The first gear of a 64:1 planetary gearhead sits on the motor's shaft. Distances run forward from the motor's front face.

- Shaft: 3 mm, ending at 6.3 mm. A clip 6 mm across turns with it and reaches to 2.0 mm.
- Planets: three, with 21 teeth, module 0.3, 20 degree pressure angle. Their centres lie 6.3 mm from the axis, and their teeth run from 4.7 to 6.7 mm.
- First carrier: turns slower than the shaft. Its face is at 6.8 mm and can drift back to 6.5 mm.
- Surrounding bore: 9 mm up to 4.2 mm, then 8 mm from 4.3 to 4.6 mm.
- Torque: 16 mNm, in both directions, at up to 5,300 rpm.
- Assembly: by hand, with the shaft in its bearings and the motor's rear still open. The brush cap and the encoder follow.
- Life: greased once, never serviced, at 0 to 60 °C.
- Volume: 2,000 a year.

A centre distance of 6.3 mm at module 0.3 takes 42 teeth in all, so the pinion has 21, like the planets. That is above the 17 where undercut begins, and the 5.55 mm root leaves a 1.28 mm rim over the shaft.

Each planet takes 16/(3 × 3.15) = 1.7 N. With 473 as the factor for steel teeth, the contact stress on 1.6 mm of shared width is 473 × √(2 × 1.7/(1.6 × 6.3)) = 275 MPa. Tempered 42CrMo4 carries that without a hardened case. The blank is turned, and the teeth are hobbed straight through.

The 2.99 mm bore is a press fit, so no key or screw weakens the small rim. The pinion is 4 mm long. Only its front end meshes; the rest lengthens the grip on the shaft.

With the shaft's rear end on an anvil, so that the bearings carry none of the force, it is pressed flush with the shaft's front end, which needs no depth gauge. There it stays 0.2 mm clear of the carrier at its closest, and 0.3 mm clear of the clip.

The model, in FreeCAD:

```python
"""Pinion. Flush with the shaft's end, it stays clear of the first carrier even when that has drifted back.

z = 0 is the front end, 6.3 mm from the motor's front face; z runs back toward the motor.
"""

from math import acos, cos, degrees, radians, sin, tan
import FreeCAD as App
import Part
from FreeCAD import Vector

TIGHT = 0.01
SHAFT_D = 3
MODULE = 0.3
PRESSURE = 20
BACKLASH = 0.02
TEETH = 21
PINION_L = 4
GEAR_D = MODULE * (TEETH + 2)
UP = Vector(0, 0, 1)


def polar(r, angle):
    return Vector(r * cos(radians(angle)), r * sin(radians(angle)), 0)


def toothed(teeth, root_d, tip_d, thinned):
    """An involute outline with a tooth on +x."""
    pitch_r = MODULE * teeth / 2
    base_r, root_r, tip_r = pitch_r * cos(radians(PRESSURE)), root_d / 2, tip_d / 2

    def rolled(r):
        return degrees(tan(acos(base_r / r)) - acos(base_r / r))

    def arc(r, start, end):
        return Part.Arc(polar(r, start), polar(r, (start + end) / 2), polar(r, end)).toShape()

    start = max(base_r, root_r)
    half = 90 / teeth - degrees(thinned / 2 / pitch_r) + rolled(pitch_r)
    flank = [(r, half - rolled(r)) for r in (start + (tip_r - start) * k / 4 for k in range(5))]
    foot, land = flank[0][1], flank[-1][1]

    def side_edges(side):
        edges = []
        if start > root_r:
            edges.append(Part.LineSegment(polar(root_r, side * foot), polar(start, side * foot)).toShape())
        curve = Part.BSplineCurve()
        curve.interpolate([polar(r, side * a) for r, a in flank])
        edges.append(curve.toShape())
        return edges

    tooth = side_edges(-1) + [arc(tip_r, -land, land)]
    tooth += side_edges(1)[::-1] + [arc(root_r, foot, 360 / teeth - foot)]
    return Part.Face(Part.Wire([edge.rotated(Vector(), UP, 360 * k / teeth) for k in range(teeth) for edge in tooth]))


GEAR = toothed(TEETH, MODULE * (TEETH - 2.5), GEAR_D, BACKLASH)

result = GEAR.extrude(UP * PINION_L).cut(Part.makeCylinder((SHAFT_D - TIGHT) / 2, PINION_L))
Part.show(result)
```
